A sprung lever in the foot of a fuse holder turns on this shaft, by 71° each time the fuse blows.

The shaft runs through the holder's cast pivot block, which is 75.8 mm long from end to end. At each end is a journal 15 mm thick with a 6.2 mm hole along its axis. A 21 mm bay lies in the middle. There the lever's two ears, 1.2 mm thick and with 6.2 mm holes, sit 20 mm apart over their outsides. Between them lies a torsion spring with 7.4 mm inside.

The journals drop into open hinge slots 15.5 mm wide and 86 mm apart over their outer faces; nothing may catch there when the holder is lifted out. The link's tail, doubled back round the lever, loads the shaft with at most 2 × 44 = 88 N, and the latch adds roughly 50.

The shaft must stay in for good and not seize in rain. 20,000 a year.

Strength isn't the issue: 88 + 50 N shared by two sections of 28 mm² is under 3 MPa. The shaft has to stay in, turn freely and not rust, so it is cold-headed from 304 stainless, which is also ductile enough to be set at assembly.

It is 6 mm thick, 0.2 less than the holes. A head of 10 × 1.5 mm is formed at one end. The other end has a bore of 3.6 mm and is rolled over into a second head once the shaft is in. That head takes 93 mm³ and the tube's section is 18.1 mm², so 5.1 mm of tube must stand out before rolling. The blank is therefore 82.6 mm long and bored 6.6 deep; the model shows the shaft after rolling, when 3 mm of the bore's depth is left. Rolling a 1.2 mm wall takes much less force than upsetting a solid end, so the journals aren't squeezed.

Between the heads are 76 mm, which leaves 0.2 mm of end play on the block. The heads are smaller than the 15 mm journals and the whole shaft, once rolled, is 79 mm long, so it passes the hinge's slots with the holder. The heads' rims are chamfered by 0.8 mm.

The model, in CadQuery:

```python
"""Flipper shaft."""

import cadquery as cq

SHAFT_GRIP = 76
SHAFT_D = 6
SHAFT_HEAD_D = 10
SHAFT_HEAD_T = 1.5
SHAFT_BORE = 3.6
SHAFT_BORE_DEPTH = 3

shaft = (
    cq.Workplane("XY")
    .cylinder(SHAFT_GRIP, SHAFT_D / 2)
    .faces(">Z")
    .workplane()
    .circle(SHAFT_HEAD_D / 2)
    .extrude(SHAFT_HEAD_T)
    .faces("<Z")
    .workplane()
    .circle(SHAFT_HEAD_D / 2)
    .extrude(SHAFT_HEAD_T)
)
shaft = shaft.faces("<Z or >Z").edges().chamfer(0.8)

# the tubular end, rolled over
shaft = shaft.faces(">Z").workplane().hole(SHAFT_BORE, SHAFT_BORE_DEPTH)

result = shaft
```
